Belt pulley on the driving shaft of a dual magneto drive. Zero is the middle of the belt, forward positive.
- Belt: 8 mm pitch, round teeth, 12 mm wide, running on 26 teeth. The far pulley stops it wandering forward; this one must stop it wandering rearward.
- At assembly this pulley enters the belt's loop from the rear, front end first.
- Shaft: 24 mm spline with eight round flutes, 4.97 mm across and 1.5 mm deep. The pulley goes on warm and must have no lash. A 26 mm collar ends at −4.0 mm and a 28 mm spacer ring starts at +0.5 mm.
- A fixed bearing hub, 37.5 mm across, comes back to +1.2 mm. Fixed walls stand at +8.0 and −8.0 mm, and 36 mm from the axis. Between the belt's spans a fixed post comes to 35.8 mm from the axis.
- 10 N m at 5,000 rpm; up to 750 N in each belt span before torque; no oil.
- Make 100 a year.

The bearing hub stands inside the width of the belt, so the pulley is a rim on a thin web. The web is 4.5 mm thick and fills the gap between collar and spacer ring. The rim is bored to 53.5 mm on both sides of it, which clears the 37.5 mm hub by 8 mm all round.

It is turned from 6061-T6 with its single flange in one piece; then the teeth are milled and the spline is broached. The flange is at the rear, because the front end has to pass through the belt. At 70 mm it stands 1 mm off the wall and 0.8 mm off the post, and its 10 degree flare leads the belt in.

Tips are 64.9 mm across, at the upper side for 26 teeth, which helps tension a belt on fixed centres. Under the tooth gaps 2.2 mm of rim remains. The spline's 5 mm lobes are 0.03 mm wider than the shaft's flutes, which takes out the lash. Spline flanks see about 19 MPa at 10 N m. Eight 8 mm holes lighten the web, and anodising gives the teeth a hard skin for dry running.

The model, in CadQuery:

```python
"""Input sprocket. Flanged behind the belt, whose loop it enters from behind.

The part is drawn with Z = 0 in the middle of the belt; the constants that end in _Z count from the housing's joint, 13.5 mm in front of that.
"""

import math
import cadquery as cq

CUP_FLOOR_Z = -3.8
CUP_FLOOR_T = 1.7
BEARING_W = 7
LEAD_IN = 0.5
SHIM_T = 0.5
TEETH = 26
TIP_D = 64.9  # 64.84 +0.1/0 for 26 teeth
GAP_R, GAP_DEPTH, GAP_FLARE, TIP_FILLET = 2.6, 3.5, 10, 0.7
BELT_Z, TRACK_W, FACE_W = -13.5, 12.8, 13.5
RIM_BORE, WEB_T, WEB_FILLET = 53.5, 4.5, 0.8
WEB_HOLES, WEB_HOLE_D, WEB_HOLE_R = 8, 8, 19.5
GUIDE_D, GUIDE_T, GUIDE_BEND_D, GUIDE_FLARE = 70, 1, 65.4, 10  # flange that leads the belt in, as in ISO 5294
FLUTES, FLUTE_D, FLUTE_DEPTH = 8, 5, 1.5
SPLINE_PLAY = 0.03
SPROCKET_SPLINE_D = 24
FRONT_BEARING_Z = CUP_FLOOR_Z - CUP_FLOOR_T
WEB_Z = FRONT_BEARING_Z - BEARING_W - SHIM_T


def polar(radius, angle):
    return radius * math.cos(math.radians(angle)), radius * math.sin(math.radians(angle))


def flute_radius(major):
    """The circle on which the centres of a spline's flutes lie."""
    return major / 2 - FLUTE_DEPTH + FLUTE_D / 2


def spline_shaft(major):
    shaft = cq.Workplane("XY").circle(major / 2).extrude(FACE_W, both=True)
    flutes = (
        cq.Workplane("XY")
        .polarArray(flute_radius(major), 0, 360, FLUTES)
        .circle(FLUTE_D / 2)
        .extrude(FACE_W, both=True)
    )
    return shaft.cut(flutes)


def spline_lead_in(major, z, way):
    """The cone that leads a shaft in between the lobes of a hub, which opens at z toward way."""
    return (
        cq.Workplane("XZ")
        .polyline([
            (0, z),
            (major / 2 - SPLINE_PLAY, z),
            (major / 2 - FLUTE_DEPTH - SPLINE_PLAY, z - way * LEAD_IN),
            (0, z - way * LEAD_IN),
        ])
        .close()
        .revolve(360, (0, 0, 0), (0, 1, 0))
    )


def tooth_gap(z):
    """One round-bottomed gap, opening along X."""
    centre = TIP_D / 2 - GAP_DEPTH + GAP_R
    x, y = polar(GAP_R, 90 + GAP_FLARE)
    dx, dy = polar(GAP_DEPTH, GAP_FLARE)
    return (
        cq.Workplane("XY", origin=(0, 0, z))
        .moveTo(centre + x, y)
        .threePointArc((centre - GAP_R, 0), (centre + x, -y))
        .lineTo(centre + x + dx, -y - dy)
        .lineTo(centre + x + dx, y + dy)
        .close()
        .extrude(FACE_W)
    )


def toothed_disc(z):
    gap = tooth_gap(z).val()
    gaps = cq.Workplane("XY").polarArray(0, 0, 360, TEETH).eachpoint(lambda loc: gap.moved(loc))
    return (
        cq.Workplane("XY", origin=(0, 0, z))
        .circle(TIP_D / 2)
        .extrude(FACE_W)
        .cut(gaps)
        .edges("|Z")
        .filter(lambda e: math.hypot(e.Center().x, e.Center().y) > TIP_D / 2 - 0.01)
        .fillet(TIP_FILLET)
    )


front, back, bore = WEB_Z - BELT_Z, WEB_Z - BELT_Z - WEB_T, RIM_BORE / 2
tip, guide, end = TIP_D / 2, -TRACK_W / 2, FACE_W - TRACK_W / 2
flare = (GUIDE_D - GUIDE_BEND_D) / 2 * math.tan(math.radians(GUIDE_FLARE))

wheel = (
    cq.Workplane("XZ")
    .moveTo(0, front)
    .lineTo(bore - WEB_FILLET, front)
    .tangentArcPoint((WEB_FILLET, WEB_FILLET))
    .lineTo(bore, end)
    .lineTo(tip - LEAD_IN, end)
    .lineTo(tip, end - LEAD_IN)
    .lineTo(tip, guide)
    .lineTo(GUIDE_BEND_D / 2, guide)
    .lineTo(GUIDE_D / 2, guide - flare)
    .lineTo(GUIDE_D / 2, guide - GUIDE_T)
    .lineTo(bore, guide - GUIDE_T)
    .lineTo(bore, back - WEB_FILLET)
    .tangentArcPoint((-WEB_FILLET, WEB_FILLET))
    .lineTo(0, back)
    .close()
    .revolve(360, (0, 0, 0), (0, 1, 0))
)

around_teeth = (
    cq.Workplane("XY", origin=(0, 0, guide))
    .circle(TIP_D)
    .extrude(FACE_W)
    .cut(toothed_disc(guide))
)
wheel = (
    wheel.cut(around_teeth)
    .cut(spline_shaft(SPROCKET_SPLINE_D))
    .cut(spline_lead_in(SPROCKET_SPLINE_D, back, -1))
)

web_holes = (
    cq.Workplane("XY", origin=(0, 0, back - 1))
    .polarArray(WEB_HOLE_R, 0, 360, WEB_HOLES)
    .circle(WEB_HOLE_D / 2)
    .extrude(WEB_T + 2)
)

result = wheel.cut(web_holes)
```
